An anti-scalp wheel runs beside each front corner of a mower deck, and this bracket carries it from the outside. Take as datum the deck's top and the point where the skirt's straight side ends and its 200 mm corner begins. The wheel is 110 mm across and 44 mm wide. Its axle lies 88 mm ahead of that point and 67 mm below the deck's top, and a second position some 50 mm higher is wanted for long grass. The axle's flat end, tapped M10, faces outward 54 mm outside the skirt.

The bracket is fixed to the steel skirt, which is 107 mm high. Count on 300 N upward, the whole deck on one wheel, or 150 N sideways. Left and right together make 400 a year.

Both loads work the plate the weak way, and so decide its thickness. From the fold to the axle is 78 mm, so 150 N sideways makes 11.7 N·m. On a section 84 × 4 mm that is 52 MPa. The 300 N upward acts 84 mm ahead of the foot and twists it with 25 N·m, or 58 MPa in shear. S235 takes either comfortably.

The bracket is an L from one laser-cut blank with one bend. The long side stands outside the wheel. The foot turns inward for 58 mm and its edge is welded to the skirt just ahead of the straight side's end, where the wall is still practically straight. That leaves 27 mm between foot and wheel.

Two 11 mm holes, 50 mm apart, give the two heights. I set them evenly about the plate's middle, so that the bracket can be turned over and one piece serves left and right. The front corners are rounded at 14 mm, so they don't catch.

The part in build123d (millimetres):

```python
"""Front roller bracket."""

from functools import cache
from math import dist
from build123d import *

SIDES = (-1, 1)  # left, right
CLEAR = {3: 3.4, 4: 4.5, 5: 5.5, 6: 6.6, 8: 9, 10: 11, 12: 13.5}
DECK_HALF = 330
DECK_TOP = 205
ROLLER_Z = 138
ROLLER_X = (-663, -285)
BRACKET_IN = 384
BRACKET_T = 4
BRACKET_H = 84
BRACKET_X = (-577, -545)


def outline(points, plane=Plane.XY):
    """A sketch through corners (x, y) or (x, y, radius)."""
    with BuildSketch() as sketch:
        with BuildLine():
            Polyline(*[p[:2] for p in points], close=True)
        make_face()
        for x, y, r in (p for p in points if len(p) == 3):
            fillet(sketch.vertices().sort_by_distance((x, y, 0))[0], r)
    face = sketch.sketch.face()
    return plane * (face if face.normal_at().Z > 0 else -face)


def both_sides(half):
    """Corners on the side y > 0, followed by their mirror images."""
    return [*half, *[(p[0], -p[1], *p[2:]) for p in reversed(half)]]


def oblong(x0, y0, x1, y1, r=0, plane=Plane.XY):
    return outline([(x, y, r) if r else (x, y) for x, y in ((x0, y0), (x1, y0), (x1, y1), (x0, y1))], plane)


def holes(d, points, plane=Plane.XY, depth=None):
    with Locations(*[plane.location * Pos(*p) for p in points]):
        Hole(d / 2, depth)


def fold(a, b, t, angle, length=0, r=None, sheet=Plane.XY):
    """Bends a flange up from the edge a to b of a sheet that lies on a plane, with the metal on its left.
    Gives the flange's plane: x from the middle of the edge toward a, y away from the bend."""
    r, half = r or t, dist(a, b) / 2
    start, end = sheet.from_local_coords(a), sheet.from_local_coords(b)
    edge = Plane((start + end) / 2, x_dir=start - end, z_dir=sheet.z_dir)
    hinge = Axis(edge.from_local_coords((0, 0, t + r if angle > 0 else -r)), edge.x_dir * (1 if angle > 0 else -1))
    revolve(oblong(-half, 0, half, t, plane=edge * Rot(90, 0, 0)), hinge, abs(angle))
    turn = Axis((0, 0, 0), hinge.direction)
    flange = Plane(hinge.position + (edge.origin - hinge.position).rotate(turn, abs(angle)), x_dir=edge.x_dir, z_dir=edge.z_dir.rotate(turn, abs(angle)))
    if length:
        extrude(oblong(-half, 0, half, length, plane=flange), t)
    return flange


def roller_bracket(reach):
    """x from the foot toward the roller, y up from the bracket's middle, z toward the deck."""
    h, bend = BRACKET_H / 2, 2 * BRACKET_T
    extrude(outline(both_sides([(bend, h), (reach + 22, h, 14)])), BRACKET_T)
    fold((bend, h), (bend, -h), BRACKET_T, 90, BRACKET_IN - DECK_HALF - BRACKET_T)
    holes(CLEAR[10], [(reach, s * (DECK_TOP - h - ROLLER_Z)) for s in SIDES])  # two heights


@cache
def make_front_bracket():
    with BuildPart() as part:
        roller_bracket(BRACKET_X[0] - ROLLER_X[0])
    return part.part


result = make_front_bracket()
```
